Long shafts carry torque between the wheel stations of a 4.6 m robot beam. Each joins two axles that lie in line, with their ends 2040 mm apart.

- Slit clamping sleeves, bore 20.05, reach 26.5 mm beyond each axle's end.
- An M6 screw crosses each sleeve 14 mm beyond the axle's end and must pass through the shaft. Until it is clamped, a sleeve slides along its keyed axle, so that the screw can follow the shaft's hole.
- Errors of length of up to 2 mm at either end must not make the shaft touch an axle.
- Torque: 16 N m in steady work, 48 N m peak, at 40 rpm. Twist below 10 degrees at 16 N m.
- The beam's rails are aluminium, and the temperature swings by 50 °C. The sleeves are clamped tight, so a difference in growth would push on the wheel bearings.
- Outdoors, under the beam; 800 a year.

A shaft clamped at both ends should grow with the rails. Steel would fall about 1.1 mm behind over 50 °C, so this is aluminium: 6061-T6 drawn tube, which needs no turning if it is ordered with an outside of 19.9 to 20.0. The usual tolerance, about 0.1 either way, would make some tubes too thick for the sleeves' bore of 20.05.

The sleeves fix the outside at 20. A wall of 3 gives 40 MPa of shear at the 48 N m peak in the plain tube. At 16 N m the 2034 mm length twists by 6 degrees. The tube weighs about 0.9 kg.

The length leaves 3 mm to each axle, more than the errors allowed. Each end then lies 23.5 mm deep in its sleeve. One 6.2 mm hole crosses both walls 11 mm from each end, for the M6 screws. Both holes are drilled in one jig, 2012 apart, which keeps each on the tube's middle line: an M6 screw has only 0.1 mm to either side. Their distance and common direction are less critical, as the sleeves shift along the axles to suit, and the axles turn freely until the wheels stand on the table. The tube is anodised after drilling.

The part in build123d (millimetres):

```python
"""Link shaft, along z from its middle, which lies midway between the two axles' ends. AXLE_END is measured from the middle of a wheel station."""

from functools import cache
from build123d import *

STATION_PITCH = 2250
AXLE_END = 105
LINK_D, LINK_WALL, LINK_GAP = 20, 3, 3  # aluminium, so that it grows with the rails; the gaps take up errors of length
LINK_L = STATION_PITCH - 2 * (AXLE_END + LINK_GAP)
SLEEVE_L = 50
SLEEVE_AT, SLEEVE_SCREW_Z = AXLE_END + LINK_GAP / 2, SLEEVE_L / 4
CROSS_HOLE_D = 6.2


def drilled_tube(outside, wall, length, holes, hole_d):
    with BuildPart() as tube:
        Cylinder(outside / 2, length, rotation=(0, 0, 90))
        Cylinder(outside / 2 - wall, length, rotation=(0, 0, 90), mode=Mode.SUBTRACT)
        with Locations(*[Plane((0, 0, z), z_dir=(1, 0, 0)) for z in (-holes, holes)]):
            Hole(hole_d / 2)
    return tube.part


LINK_HOLES = STATION_PITCH / 2 - SLEEVE_AT - SLEEVE_SCREW_Z


@cache
def make_link_shaft():
    return drilled_tube(LINK_D, LINK_WALL, LINK_L, LINK_HOLES, CROSS_HOLE_D)


result = make_link_shaft()
```
